This is the fixed axle of a forklift's load wheel. It must come out from the truck's flank for a tyre change, with the mast still in place.

All distances run inward from the outer cheek's outside face:
- outer cheek 0 to 15 mm, inner cheek 105 to 125, both reamed to 40 mm in line
- wheel 20 to 100, on two sealed bearings of 40 mm bore at 20 to 38 and 82 to 100
- loose spacers fill 15 to 20 and 100 to 105
- a mast rail stands at 148

Outside, a scanner housing stands 7 mm off the cheek, beginning 18 mm ahead of the axle's centre. It can be taken off for this job.

The wheel carries up to 15 kN when the laden truck brakes. The axle must neither turn nor creep out. Indoor floors get wet-mopped. Two per truck, 200 trucks a year.

The bearings fix the diameter at 40 mm; it measures 39.98 over its zinc, for the reamed cheeks and for bearing bores that may be as small as 39.988. With 0.008 mm of zinc a side, I turn it to 39.964. It ends at 125 mm, flush with the inner cheek, and a 2 mm chamfer leads it through spacers and bearings.

The bearings sit close to the cheeks, so bending is low. The inner cheek takes 7.3 kN, 24 mm from the nearer bearing's middle: 175 N m, or 28 MPa on 6,283 mm³. C45 is ample, and zinc plating keeps off rust that would lock the axle in.

A flange of 70 mm stops it against the outer cheek. It is 6 mm thick and leaves 1 mm to the scanner housing. Two M6 countersunk screws on a 54 mm circle keep the axle from turning and from creeping out, with their heads inside the flange.

In the middle of the flange is an M12 thread, 24 mm deep, for a puller. Nothing has to be reached behind the wheel.

CAD program (build123d, mm):

```python
"""Load axle, along z. z = 0 is the outer cheek's outside face and +z points out from the truck, so distances inward are negative."""

import math
from functools import cache
from build123d import *

PITCH = {3: 0.5, 4: 0.7, 5: 0.8, 6: 1, 8: 1.25, 10: 1.5, 12: 1.75, 16: 2}
CLEAR = {3: 3.4, 4: 4.5, 5: 5.5, 6: 6.6, 8: 9, 10: 11, 12: 13.5, 16: 17.5}
SUNK_HEAD = 2.24  # ISO 10642, times the thread
BODY_HALF = 500
SKIN = 2
FRAME_HALF = BODY_HALF - SKIN
SIDE_T = 15
INSIDE = FRAME_HALF - SIDE_T
LOAD_WHEEL_W = 80
AXLE_D = 40
CHEEK_T = 20
WHEEL_SHIM = 5
LOAD_WHEEL_Y = INSIDE - WHEEL_SHIM - LOAD_WHEEL_W / 2
CHEEK_Y = LOAD_WHEEL_Y - LOAD_WHEEL_W / 2 - WHEEL_SHIM  # the inner cheek's face toward the wheel
AXLE_FLANGE, AXLE_FLANGE_T, AXLE_PCD = 70, 6, 54


def tan(degrees):
    return math.tan(math.radians(degrees))


def polar(r, degrees):
    return r * math.cos(math.radians(degrees)), r * math.sin(math.radians(degrees))


def circle_of(pcd, count, start=0, centre=(0, 0)):
    return [tuple(c + p for c, p in zip(centre, polar(pcd / 2, start + 360 * k / count))) for k in range(count)]


def spots(way, height, points):
    """Places on the plane at that height along an axis, facing that way; points give the other two coordinates."""
    k, sign = "xyz".index(way[1]), 1 if way[0] == "+" else -1
    normal, along = [sign * (i == k) for i in range(3)], [(0, sign, 0), (-sign, 0, 0), (1, 0, 0)][k]
    return [Plane((*p[:k], height, *p[k:]), x_dir=along, z_dir=normal).location for p in points]


def outline(*corners):
    """A sketch through corners (u, v), or (u, v, radius) where one is rounded."""
    area = sum(a[0] * b[1] - a[1] * b[0] for a, b in zip(corners, corners[1:] + corners[:1]))
    with BuildSketch() as sketch:
        Polygon(*[c[:2] for c in corners[::1 if area > 0 else -1]], align=None)
        for u, v, r in (c for c in corners if len(c) == 3 and c[2]):
            fillet(sketch.vertices().sort_by_distance((u, v, 0))[0], r)
    return sketch.sketch


def chamfered(profile):
    """A turned profile of corners (r, z), or (r, z, chamfer), with its chamfers written out."""
    points = []
    for k, p in enumerate(profile):
        for q in (profile[k - 1], profile[(k + 1) % len(profile)]) if len(p) == 3 else ():
            step = p[2] / math.dist(p[:2], q[:2])
            points.append((p[0] + (q[0] - p[0]) * step, p[1] + (q[1] - p[1]) * step))
        points += [p] * (len(p) == 2)
    return points


def section(profile, fillets=None):
    """Half of a turned piece's section, to revolve about z; fillets gives the radius of some corners."""
    return Plane.XZ * outline(*[(*p, (fillets or {}).get(p, 0)) for p in chamfered(profile)])


def sunk_holes(places, thread, depth=None, under=0):
    """The screw's head lies that far under the face."""
    with Locations(*places):
        CounterSinkHole(CLEAR[thread] / 2, SUNK_HEAD * thread / 2 + under, depth, 90)


def blind_holes(places, d, depth, pitch=0):
    """Drilled holes with their point; with a pitch, tapped that deep and drilled three pitches further."""
    core, floor = round(d - pitch, 1) / 2 if pitch else d / 2, -depth - 3 * pitch
    steps = [(d / 2, -depth), (core, -depth)] if pitch else []
    with BuildPart(mode=Mode.PRIVATE) as drill:
        revolve(section([(0, 0), (d / 2, 0), *steps, (core, floor), (0, floor - core / tan(59))]), Axis.Z)
    with Locations(*places):
        add(drill.part, mode=Mode.SUBTRACT)


def tapped(places, thread, depth):
    blind_holes(places, thread, depth, PITCH[thread])


AXLE_GRIP = FRAME_HALF - CHEEK_Y + CHEEK_T
LOAD_AXLE = [(0, -AXLE_GRIP), (AXLE_D / 2 - 0.01, -AXLE_GRIP, 2), (AXLE_D / 2 - 0.01, 0), (AXLE_FLANGE / 2, 0), (AXLE_FLANGE / 2, AXLE_FLANGE_T, 1), (0, AXLE_FLANGE_T)]


@cache
def make_load_axle():
    with BuildPart() as part:
        revolve(section(LOAD_AXLE), Axis.Z)
        sunk_holes(spots("+z", AXLE_FLANGE_T, circle_of(AXLE_PCD, 2, 90)), 6)
        tapped(spots("+z", AXLE_FLANGE_T, [(0, 0)]), 12, 24)  # for a puller: the axle comes out from the flank, with the mast in place
    return part.part


result = make_load_axle()
```
